Body of a two-finger robot gripper, split on its middle plane, z = 0. We need 500 halves a year, ideally all alike.

y runs along the tool from the mounting face at y = 16. Four M4 screws come through that face at x = ±22, z = ±9, and two cables, 5 and 4 mm thick, side by side through its centre.

Inside:
- circuit board 52 × 28 mm at y = 43, two M3 screws 44 mm apart, 18 mm high with standoffs and plugs
- motor 22 mm across, y = 60 to 110
- motor plate 30 × 23.8 × 4 mm from y = 110, taking up to 450 N of thrust
- yoke sliding between y = 117 and 143, its middle 8.9 mm wide and 19.8 mm thick
- finger links, 14.4 mm thick in all, swinging out sideways on four 4 mm pins, 24 mm long, at (±23, 130) and (±10, 150)

Dry indoor use.

The pins and the yoke's guide must line up across the split, so the halves are milled from 6061 plate, with pin holes and guide cut from the inner face in one setting. They are identical: each has a tight and a free dowel hole, and threads on one side opposite clearance holes on the other, so one half turned over fits its twin.

Each half is 16 mm thick. Pockets 12 mm deep hold board and motor. A 5 mm raised cheek outside leaves 9 mm under the board, enough for its 6 mm threads.

Beyond y = 117 the inside is cut 7.5 mm deep and open at the sides. The links then have 0.3 mm of air on each face, and each pin has 4.5 mm of bearing in either wall. A guide 9 mm wide and 10 mm deep leaves the yoke 0.1 mm across. A 4.1 mm slot takes the motor plate's thrust without any screw.

The model, in CadQuery:

```python
"""Gripper case. One half; the other is the same, turned over."""

import cadquery as cq

M3, M4, M5, M6, M8 = 3, 4, 5, 6, 8
CLEAR = {M3: 3.4, M4: 4.5, M5: 5.5, M6: 6.6, M8: 9}
RECESS = {M3: 6.5, M4: 8, M5: 10, M6: 10.5}
PRESS = 0.03
RADIAL_THREAD = 8
COUPLING_D = 71
MOUNT_T = 16
MOUNT_SCREWS = (44, 18)
CASE = [(33, MOUNT_T), (36, 86), (26, 104), (26, 112), (31, 126), (31, 138), (16, 160)]
CASE_T, CASE_R, CHEEK_T, CHEEK_W, CHEEK_END = 16, 8, 5, 54, 96
BAY, BAY_Y, BAY_DEPTH, BAY_R, CHANNEL_W, NOTCH_W = (56, 32), 43, 12, 3.5, 24, 10
THROAT_Y, THROAT_DEPTH, GUIDE_W, GUIDE_DEPTH, GUIDE_END = 117, 7.5, 9, 10, 148
CASE_SCREWS, CASE_DOWEL, CASE_GRIP = [(20, 66), (19, 102)], (21, 80), 10
GRIP_PLATE = (30, 23.8, 4)
GRIP_PLATE_Y = 110
CRANK_PIVOT = (23, 130)
ROCKER_PIVOT = (10, 150)
PIN_D = 4
PIN_PLAY = 0.03
TOOL_BOARD_PITCH = 44

TOP = cq.Plane.XY()
GRIP = cq.Plane.XY(origin=(0, 0, -CASE_GRIP))
END = cq.Plane.XZ(origin=(0, MOUNT_T, 0))


def drill(plane, spots, d, depth):
    """The holes that go down from each place on the plane, to be cut from the part."""
    return cq.Workplane(plane).pushPoints(spots).circle(d / 2).extrude(-depth)


TOOL_BOARD_SPOTS = [(side * TOOL_BOARD_PITCH / 2, BAY_Y) for side in (-1, 1)]
CASE_END_SPOTS = [(side * MOUNT_SCREWS[0] / 2, -MOUNT_SCREWS[1] / 2) for side in (-1, 1)]
PIVOT_SPOTS = [(side * x, y) for side in (1, -1) for x, y in (CRANK_PIVOT, ROCKER_PIVOT)]


def case_plate():
    return (
        cq.Workplane("XY")
        .polyline(CASE + [(-x, y) for x, y in CASE[::-1]])
        .close()
        .extrude(-CASE_T)
        .edges("|Z").edges("not <Y").fillet(CASE_R)
        .edges("|Z").edges("<Y").fillet(1)
    )


def cheek():
    return (
        cq.Workplane("XY")
        .center(0, (MOUNT_T + 1 + CHEEK_END) / 2)
        .rect(CHEEK_W, CHEEK_END - MOUNT_T - 1)
        .extrude(-CASE_T - CHEEK_T)
        .edges("|Z").edges(">Y").fillet(CHEEK_W / 2 - 1)
        .edges("|Z").edges("<Y").fillet(BAY_R)
    )


def case_pockets():
    """Middle, width, length, corner radius and depth of the board's bay, the motor's channel, the cable's notch, the plate's slot and the yoke's guide."""
    return [
        (BAY_Y, *BAY, BAY_R, BAY_DEPTH),
        ((BAY_Y + THROAT_Y + 3) / 2, CHANNEL_W, THROAT_Y + 3 - BAY_Y, BAY_R, BAY_DEPTH),
        (MOUNT_T + 6, NOTCH_W, 3 * NOTCH_W, BAY_R, NOTCH_W / 2),
        (GRIP_PLATE_Y + GRIP_PLATE[2] / 2, GRIP_PLATE[0] + 3.6, GRIP_PLATE[2] + 0.1, 1.7, BAY_DEPTH),
        ((THROAT_Y - 4 + GUIDE_END) / 2, GUIDE_W, GUIDE_END - THROAT_Y + 4, BAY_R, GUIDE_DEPTH),
    ]


case = case_plate().union(cheek())
for y, width, length, radius, depth in case_pockets():
    pocket = cq.Workplane("XY").center(0, y).rect(width, length).extrude(-depth).edges("|Z").fillet(radius)
    case = case.cut(pocket)

throat = cq.Workplane("XY").center(0, THROAT_Y + COUPLING_D / 2).rect(COUPLING_D, COUPLING_D).extrude(-THROAT_DEPTH)
case = (
    case.cut(throat)
    .cut(drill(TOP, PIVOT_SPOTS, PIN_D + PIN_PLAY, CASE_T))
    .cut(drill(TOP, [CASE_DOWEL], PIN_D - PRESS, CASE_T + CHEEK_T))
    .cut(drill(TOP, [(-CASE_DOWEL[0], CASE_DOWEL[1])], PIN_D + PIN_PLAY, CASE_T + CHEEK_T))
    .cut(drill(TOP, CASE_SCREWS, M3, RADIAL_THREAD))
    .cut(drill(TOP, [(-x, y) for x, y in CASE_SCREWS], CLEAR[M3], CASE_T))
    .cut(drill(GRIP, [(-x, y) for x, y in CASE_SCREWS], RECESS[M3], CASE_T))
    .cut(drill(TOP, TOOL_BOARD_SPOTS, M3, BAY_DEPTH + 2 * M3))
    .cut(drill(END, CASE_END_SPOTS, M4, RADIAL_THREAD))
)

result = case
```
